- Need: keep a welding torch, up to 113 V peak, electrically apart from an earthed robot flange while holding it in line.
- Datum: the flange's face and axis.
- Flange, above: 80 mm across, with a centring recess 60 mm wide and 2 deep, and a 42 mm passage.
- Torch mount, below: 80 mm across, with a raised pilot 49.97 mm wide and 1.8 high.
- Six M4 screws in 5.4 mm insulating bushes pass on a 70 mm circle, at 0, 60, 120° and so on. A 4 mm ceramic pin passes on the same circle at 30°.
- A 26 mm torch cable runs through the middle.
- Load: a 3 kg tool with its centre 100 mm below and 100 mm to the side, plus screw clamping.
- Warm from the torch, dusty with metal.
- 3,000 a year.

The disc is clamped hard, gets warm and must hold its thickness, or the torch would tilt. Phenolic laminate does that better than a soft plastic, and it turns and drills cleanly.

It is 4 mm thick. At the rim, 4 mm of surface lies between the two metal parts; whether that holds 113 V under metal dust is to be tested.

A raised rim of 59.97 mm centres it in the flange, and a 50 mm recess below centres the torch mount. The pilots have different diameters, so the disc is nowhere thinner than 3.8 mm; with equal ones, only 2 mm would join rim and middle. Each pilot ends 0.2 mm short of its recess, so the flat faces carry the clamping.

The six holes are 5.5 mm, to take the bushes and not the bare screws. The pin's hole is reamed to 4 mm, because the pin sets the torch's angle. The 42 mm bore matches the flange's passage.

The model, in build123d:

```python
"""Insulator. The origin lies on the flange's axis, 200 above the flange's face, which is at z = -200; z points up, toward the flange."""

import math
from functools import cache
from typing import NamedTuple
from build123d import *

FLANGE_Z = -200
DOWN = (0, 0, -1)
CUT = Mode.SUBTRACT


def turned(profile, at=Plane.XY):
    """A profile of corners (diameter, height) or (diameter, height, fillet), revolved about the plane's normal."""
    with BuildPart() as part:
        with BuildSketch(Plane(at.origin, x_dir=at.x_dir, z_dir=-at.y_dir)) as half:
            with BuildLine():
                Polyline([(p[0] / 2, p[1]) for p in profile], close=True)
            make_face()
            for d, z, r in (p for p in profile if len(p) > 2):
                fillet(half.vertices().sort_by_distance((d / 2, z))[0], r)
        revolve(axis=Axis(at.origin, at.z_dir))
    return part.solid()


def rod(d, z0, z1, at=Plane.XY):
    return Solid.make_cylinder(d / 2, abs(z1 - z0), at.offset(min(z0, z1)))


def stepped(steps, lead=0.4):
    """Corners of a run of steps (diameter, from, to), with a lead-in on each edge that stands out; a negative lead makes it a bore."""
    corners = []
    for k, (d, z0, z1) in enumerate(steps):
        before, after = (abs(lead) * (not 0 <= j < len(steps) or (d - steps[j][0]) / lead > 2.2) for j in (k - 1, k + 1))
        corners += [(d - 2 * lead, z0)] * bool(before) + [(d, z0 + before), (d, z1 - after)] + [(d - 2 * lead, z1)] * bool(after)
    return corners


def sleeve(outside, inside=()):
    """A round piece from the steps of its outside and of its bore."""
    bore = stepped(inside, -0.4) if inside else [(0, outside[0][1]), (0, outside[-1][2])]
    return turned(stepped(outside) + bore[::-1])


def polar(r, degrees):
    return r * math.cos(math.radians(degrees)), r * math.sin(math.radians(degrees))


PITCH = {3: 0.5, 4: 0.7, 5: 0.8, 6: 1, 8: 1.25, 10: 1.5, 12: 1.75, 16: 2}
CLEARANCE = {3: 3.4, 4: 4.5, 5: 5.5, 6: 6.6, 8: 9, 10: 11, 12: 13.5, 16: 18}
HEAD_D = {3: 5.5, 4: 7, 5: 8.5, 6: 10, 8: 13, 10: 16, 12: 18, 16: 24}
KEY_AF = {3: 2.5, 4: 3, 5: 4, 6: 5, 8: 6, 10: 8, 12: 10, 16: 14}


class Screws(NamedTuple):
    """A set of screws: grip is what lies under the head, at are points on the tapped face, way points to the heads, sunk is the counterbore's depth."""
    m: int
    length: float
    grip: float
    way: tuple
    at: list
    sunk: float = 0

    @property
    def thread(self):
        return self.length - self.grip + 2 * PITCH[self.m]

    @property
    def drilled(self):
        return self.thread + 2 * PITCH[self.m]

    def planes(self):
        return [Plane(p, z_dir=self.way) for p in self.at]

    def tapped(self):
        core = self.m - PITCH[self.m]
        hole = turned([(0, 0), (self.m, 0), (self.m, -self.thread), (core, -self.thread), (core, -self.drilled), (0, -self.drilled - 0.3 * core)])
        return [plane * hole for plane in self.planes()]

    def cleared(self):
        holes = [rod(CLEARANCE[self.m], 0, self.grip, plane) for plane in self.planes()]
        return holes + [rod(HEAD_D[self.m] + 1, self.grip, self.grip + self.sunk, plane) for plane in self.planes() if self.sunk]

    def seen_from(self, plane):
        way = plane.to_local_coords(plane.origin + Vector(self.way))
        return self._replace(way=tuple(round(v) for v in way), at=[tuple(plane.to_local_coords(Vector(p))) for p in self.at])

    def threads(self, depth=None):
        return [{"male": False, "d": self.m, "pitch": PITCH[self.m], "from": p, "to": Vector(p) - Vector(self.way) * (depth or self.thread)} for p in self.at]

    def fitted(self, *frames):
        return [frame * plane.offset(self.grip).location * make_cap_screw(self.m, self.length) for frame in frames for plane in self.planes()]


def ring(at, pcd, angles, start=0):
    """Points on a bolt circle: so many, evenly spaced, or at the angles listed."""
    angles = [start + 360 * k / angles for k in range(angles)] if isinstance(angles, int) else angles
    return [tuple(at.from_local_coords(polar(pcd / 2, a))) for a in angles]


@cache
def make_cap_screw(m, length):
    with BuildPart() as screw:
        add(turned([(0, -length), (0.8 * m, -length), (m, 0.1 * m - length), (m, 0), (HEAD_D[m], 0), (HEAD_D[m], 0.9 * m), (HEAD_D[m] - 0.2 * m, m), (0, m)]))
        with BuildSketch(Plane.XY.offset(m)):
            RegularPolygon(KEY_AF[m] / 2, 6, major_radius=False)
        extrude(amount=-0.55 * m, mode=CUT)
    return screw.part


class Bush(NamedTuple):
    """An insulating shoulder bush: its collar stands on z = 0, its shank hangs below; a cup (bore, depth) on the collar shrouds the screw's head."""
    bore: float
    d: float
    length: float
    collar_d: float
    collar_t: float
    cup: tuple = ()


def dowel_holes(size, points):
    return [rod(size[0], -size[1] / 2 - 1, size[1] / 2 + 1, Plane(p)) for p in points]


WRIST_PASSAGE_D = 42
FLANGE_D, PILOT_D, PILOT_H = 80, 60, 2  # the tool is centred in an H7 recess and clocked by a pin
MOUNT_Z, MOUNT_PILOT_D = FLANGE_Z - 4, 50
TOOL_PIN = (4, 14)  # ceramic; it passes the insulator and is shut in between blind holes in mount and flange
MOUNT_PIN_HOLES, TOOL_PINS, FLANGE_PIN_HOLES = (ring(Plane.XY.offset(z), 70, 1, 30) for z in (MOUNT_Z, (MOUNT_Z + FLANGE_Z) / 2, FLANGE_Z))
INSULATOR_STEPS = [(FLANGE_D, MOUNT_Z, FLANGE_Z), (PILOT_D - 0.03, FLANGE_Z, FLANGE_Z + PILOT_H - 0.2)]
INSULATOR_BORE = [(MOUNT_PILOT_D, MOUNT_Z, MOUNT_Z + PILOT_H), (WRIST_PASSAGE_D, MOUNT_Z + PILOT_H, INSULATOR_STEPS[1][2])]
TORCH_TOP_Z = -212
MOUNT_BUSH = Bush(4.1, 5.4, 11.5, 9.5, 2, (7.4, 8))  # reaches into the insulator and shrouds the head: 4 of creepage at each end
MOUNT_SCREWS = Screws(4, 20, FLANGE_Z - TORCH_TOP_Z + MOUNT_BUSH.collar_t, DOWN, ring(Plane.XY.offset(FLANGE_Z), 70, 6))
MOUNT_HOLES = Screws(5, 0, FLANGE_Z - TORCH_TOP_Z, DOWN, MOUNT_SCREWS.at)  # the bushes take the holes of an M5

with BuildPart() as disc:
    add(sleeve(INSULATOR_STEPS, INSULATOR_BORE))
    add([*MOUNT_HOLES.cleared(), *dowel_holes(TOOL_PIN, TOOL_PINS)], mode=CUT)

result = disc.part
```
